The tapered front of a retractable pen guides the refill's tip, seats the return spring and unscrews for a new refill. Measure forwards from the grip's front face, against which it tightens.

- Grip: 10.2 mm outside, threaded M8.5 x 0.5 for 10 mm inwards.
- Refill tip: 2.50 to 2.57 mm across, with at most 0.2 mm of play. When writing, the ball stands at 22.5 mm and must show by at least 2.5 mm; retracted, it moves back 4 mm and must be hidden by 0.5 mm.
- Refill body: 6.0 mm across. Its shoulder lies 0.7 mm behind the datum when writing and comes forward to 1.5 mm at full press.
- Return spring: 3.6 mm outside, seated at 10.3 mm, up to 1.5 N; it must find its seat unaided.
- Look: mirror bright, like the pen's trim.
- Annual need: 2,000,000.

Brass bar machines quickly and takes a bright chrome plate. Thread and mouth are cut in one chucking, so the tip runs true to the grip.

The cone is 19.3 mm long, which leaves the ball 3.2 mm out when writing and 0.8 mm inside when retracted. Its side is slightly bowed and narrows from 9.8 to 3.4 mm. The mouth is drilled 2.65 mm, about 2.63 mm once plated, so the tip has 0.06 to 0.13 mm of play.

Behind the mouth a 4.0 mm pocket with a flat floor seats the spring. A 6.3 mm bore clears the refill's body, and the cone left by its drill leads the spring into the pocket.

The stub is 8 mm long. A relief 1.6 mm wide and 7.8 mm across lets the thread run out before the shoulder and leaves a 0.75 mm wall.

The model, in CadQuery:

```python
"""Nose cone.

Its front end is at z = 0 and z runs back towards the grip, whose front face is at z = NOSE_L.
A size that ends in _AT, like NECK_L, is a distance back from the ball when writing.
"""

import cadquery as cq
from math import radians, tan

NECK_L = 23.2
NOSE_AT = 3.2
GRIP_AT = 22.5
THREAD_D = 8.5
DRILL_POINT = 0.5 / tan(radians(118 / 2))  # length of a drill's point, in diameters
NOSE_L = GRIP_AT - NOSE_AT
NOSE_TIP_D, NOSE_BASE_D, NOSE_R, LIP_R = 3.4, 9.8, 100, 0.2
MOUTH_D = 2.65  # guides the G2 tip, 2.50 to 2.57, with room for the chrome
STUB_L, STUB_CHAMFER, RELIEF_W, RELIEF_D = 8, 0.5, 1.6, 7.8
POCKET_D, NOSE_BORE, NOSE_BORE_AT = 4, 6.3, 19.5  # for the spring and the G2 body
FUNNEL_L = NOSE_BORE * DRILL_POINT  # the drill's point leads the spring into its pocket
RETURN_SPRING = {"wire": 0.3, "outer": 3.6, "active_coils": 12, "free_length": 18, "fitted_length": 11}
SEAT_AT = NECK_L - RETURN_SPRING["fitted_length"]

end, neck = NOSE_L + STUB_L, NOSE_L + RELIEF_W
outline = (
    cq.Workplane("XY")
    .moveTo(NOSE_TIP_D / 2, 0)
    .radiusArc((NOSE_BASE_D / 2, NOSE_L), -NOSE_R)
    .lineTo(RELIEF_D / 2, NOSE_L)
    .lineTo(RELIEF_D / 2, neck)
    .lineTo(THREAD_D / 2, neck)
    .lineTo(THREAD_D / 2, end)
    .lineTo(0, end)
    .lineTo(0, 0)
    .close()
)
section = cq.Sketch().face(outline.val()).vertices("<Y and (not <X)").fillet(LIP_R).reset()

nose = (
    cq.Workplane("XZ")
    .placeSketch(section)
    .revolve(360, (0, 0, 0), (0, 1, 0))
    .faces(">Z")
    .edges()
    .chamfer(STUB_CHAMFER)
)
for d, floor_at in (MOUTH_D, NOSE_AT), (POCKET_D, SEAT_AT), (NOSE_BORE, NOSE_BORE_AT):
    nose = nose.cut(
        cq.Workplane("XY", origin=(0, 0, floor_at - NOSE_AT)).circle(d / 2).extrude(end)
    )
funnel = cq.Solid.makeCone(
    0, NOSE_BORE / 2, FUNNEL_L, pnt=cq.Vector(0, 0, NOSE_BORE_AT - FUNNEL_L - NOSE_AT)
)
nose = nose.cut(cq.Workplane(obj=funnel))

result = nose
```
